A child presses this button on a robot's chest to start whatever has been programmed. It works a small switch beneath it.

Datum: top of the switch's stem, z outward. The stem is 3.5 mm across, needs 1.6 N and moves 0.25 mm. The switch body is 6 mm square and its top lies at z = -0.8. A cover in front has a 15.4 mm round hole; its inner face is at z = 1.0 and its outer face at z = 2.6. Behind the cover nothing stands within 8.7 mm of the axis except the switch.

The button must not fall out through the hole, must not hold the switch down when it is left alone, and should stand 1 to 3 mm proud so that a finger finds it without looking. Expect hard presses near the edge. It should look black. Yearly need: 30,000.

The switch's own spring returns the button, so this can be one loose moulding shut in behind the cover. ABS in black does it.

The body is 15 mm across, 0.2 mm clear of the hole on each side. A flange 16.8 mm across and 1 mm thick stops it behind the cover. The flange's front lies at z = 0.7, which leaves 0.3 mm of play before the cover, so moulding errors cannot hold the switch down.

The crown is at z = 4.4, 1.8 mm proud, and gently domed, which draws the finger to the middle. A solid button would sink on its face, so I hollow it to a wall of about 1.5 mm. In the centre a 3.1 mm post remains and presses on the stem. Solid, this post would be twice as thick as the wall and the crown would still sink in its middle, so a blind hole runs 2.8 mm up from its end. It is 1.4 mm across at its mouth and 1.3 mm at its inner end, which gives its core pin draft; that leaves 0.85 to 1 mm round the hole and 1.6 mm of crown above it. The hollow is 12 mm wide and so clears the corners of the switch body. A press at the edge tilts the button in the hole before it moves the stem; how that feels needs a trial piece.

The part in build123d (millimetres):

```python
"""Button."""

from build123d import *

BUTTON = 15
BUTTON_FLANGE = 16.8, 1
BUTTON_HEIGHT = 4.4
BUTTON_PLAY = 0.3  # so that the cover never holds the switch down
TACT = 6, 3.5, 4.3, 3.5  # body, its height, top of the stem, stem
POST_HOLE = 1.4, 1.3, 2.8  # across its mouth and its inner end, and depth; so that the crown doesn't sink over the post

flange, thick = BUTTON_FLANGE
mouth, end, deep = POST_HOLE
skirt = BUTTON_HEIGHT - 1.4
with BuildPart() as button:
    with BuildSketch(Plane.XZ):
        with BuildLine():
            RadiusArc((BUTTON / 2 - 1.4, skirt + 0.4), (1, BUTTON_HEIGHT), -20)
            Polyline((1, BUTTON_HEIGHT), (0, BUTTON_HEIGHT), (0, deep), (end / 2, deep), (mouth / 2, 0), (TACT[3] / 2 - 0.2, 0), (TACT[3] / 2 - 0.1, skirt - 0.2), (BUTTON / 2 - 1.5, skirt - 1), (BUTTON / 2 - 1.4, -BUTTON_PLAY),
                     (flange / 2, -BUTTON_PLAY), (flange / 2, thick - BUTTON_PLAY), (BUTTON / 2, thick - BUTTON_PLAY), (BUTTON / 2 - 0.05, skirt + 0.4), (BUTTON / 2 - 1.4, skirt + 0.4))
        make_face()
    revolve(axis=Axis.Z)

result = button.part
```
